- Shows a status light on the underside of a window cleaning robot.
- Mates with an 8 mm hole in a floor 2 mm thick. Datum: the floor's outer face, heights measured inward.
- The hole's inner edge has a bevel of 0.3 mm. On the inside of the floor a straight step, 1.4 mm high, runs past the hole 5 mm from its axis.
- The light sits on the near side of a circuit board at 10 mm, on the hole's axis.
- Flush outside, so that dirt does not collect.
- Air: the outside is under suction, up to 5,500 Pa, and the hole must not leak.
- It gets wet with cleaning fluid, and knocked when the robot is set down.
- Quantity: 200,000 a year.

The light is 10 mm away from the surface, so a plain window would look dim. The lens therefore includes a light guide: a rod about 3 mm across that reaches in to 8 mm and leaves 2 mm for the lamp.

Tinted polycarbonate passes the light and survives knocks. The piece is round, and is moulded in one with a simple parting.

The outer disc is 7.9 mm across, an easy fit in the hole with room for glue, and it is 2 mm thick like the floor, so it ends flush. A small bevel eases it in. Behind it a flange of 9.6 mm rests on the inside of the floor. Suction pulls outward with 0.0055 x 50 = 0.3 N, and so presses the flange on its seat instead of working on the glue.

The step on the floor sets the flange's size. A flange of 10 mm would have no clearance: its edge would be 5 mm from the axis and touch the step, and slightly over size it would ride up on the step and sit askew. 9.6 mm leaves 0.2 mm to the step, and a seat 0.5 mm wide round the hole's bevel.

CAD program (FreeCAD, mm):

```python
"""Lens."""

import FreeCAD as App
import Part
from FreeCAD import Vector

LENS_D = 8


def turned(points):
    """A figure of (radius, z) revolved about Z."""
    corners = [Vector(r, 0, z) for r, z in points]
    face = Part.Face(Part.makePolygon(corners + corners[:1]))
    return face.revolve(Vector(0, 0, 0), Vector(0, 0, 1), 360)


result = turned([(0, 0), (LENS_D / 2 - 0.3, 0), (LENS_D / 2 - 0.05, 0.3), (LENS_D / 2 - 0.05, 2), (4.8, 2), (4.8, 3.2), (1.6, 3.2), (1.5, 8), (0, 8)])  # the flange stays 0.2 off the floor's step

Part.show(result)
```
